The metal fingers of a prosthetic hand end in bare tangs and need a soft tip that passes the pinch to the object.

- Tang: 4 mm square, 11 mm long, on a finger 7 mm wide and 7.4 mm deep at the shoulder. Measure from that shoulder.
- Outer skin: its solid fingertip begins 17.1 mm from the shoulder, and the tip must back it up.
- Thumb: a round head, 14 mm across, closes midway between two fingers. Its centre is 9.5 mm to the side of each tang's axis, and each tip must reach it.
- Force: 53 N on each tip at full grip.
- It must stay on while the tight skin is pulled over it, and be replaceable without tools.
- 2,000 a year.

Silicone gives the softness and stretches enough to hold itself. The square hole is 3.84 mm across for a 4 mm tang, so it grips with 4 % of stretch, cannot turn and needs no glue. It is pressed in a mould over a square core.

The cap is 17 mm long, which leaves 0.1 mm to the skin's solid tip. The hole is 11.5 mm deep, so 5.5 mm of rubber lie in front of the metal.

It is 10 mm wide, more than the finger, because the thumb's head arrives from the side: the head's edge then lies 2.5 mm inside the cap's flank. It meets the cap on the rounded side edge, 0.5 mm beside the tang, so the rubber yields more there than in front of the metal. Front to back it is 8.2 mm at the mouth and tapers toward the nose, so the rubber on each side of the tang thins from 2.2 mm to 1.8 mm at the hole's end.

The nose is rounded with 3.4 mm and the side edges with 3 mm, so the skin slides over them.

CAD program (FreeCAD, mm):

```python
"""Fingertip cap."""

import FreeCAD as App
import Part
from FreeCAD import Vector

TANG_L, TANG_W, TIP_CAP_L, TIP_CAP_D, TIP_CAP_W = 11, 4, 17, 8.2, 10

r = TIP_CAP_D / 2
x = -TIP_CAP_W / 2
outline = Part.makePolygon([
    Vector(x, -r, 0),
    Vector(x, r, 0),
    Vector(x, r - 0.5, TIP_CAP_L),
    Vector(x, 0.5 - r, TIP_CAP_L),
    Vector(x, -r, 0),
])
part = Part.Face(outline).extrude(Vector(TIP_CAP_W, 0, 0))

# Round the tip across the width, then the rims of both ends, except at the base
tip = [e for e in part.Edges if abs(e.CenterOfMass.x) < 0.01 and e.CenterOfMass.z > 1]
part = part.makeFillet(3.4, tip)
rims = [e for e in part.Edges if abs(e.CenterOfMass.x) > TIP_CAP_W / 2 - 0.01 and e.CenterOfMass.z > 1]
part = part.makeFillet(3, rims)

# Socket for the tang
width = TANG_W - 0.16
socket = Part.makeBox(width, width, TANG_L + 0.5, Vector(-width / 2, -width / 2, 0))
socket = socket.makeFillet(0.7, [e for e in socket.Edges if e.BoundBox.ZLength > 1])

result = part.cut(socket)
Part.show(result)
```
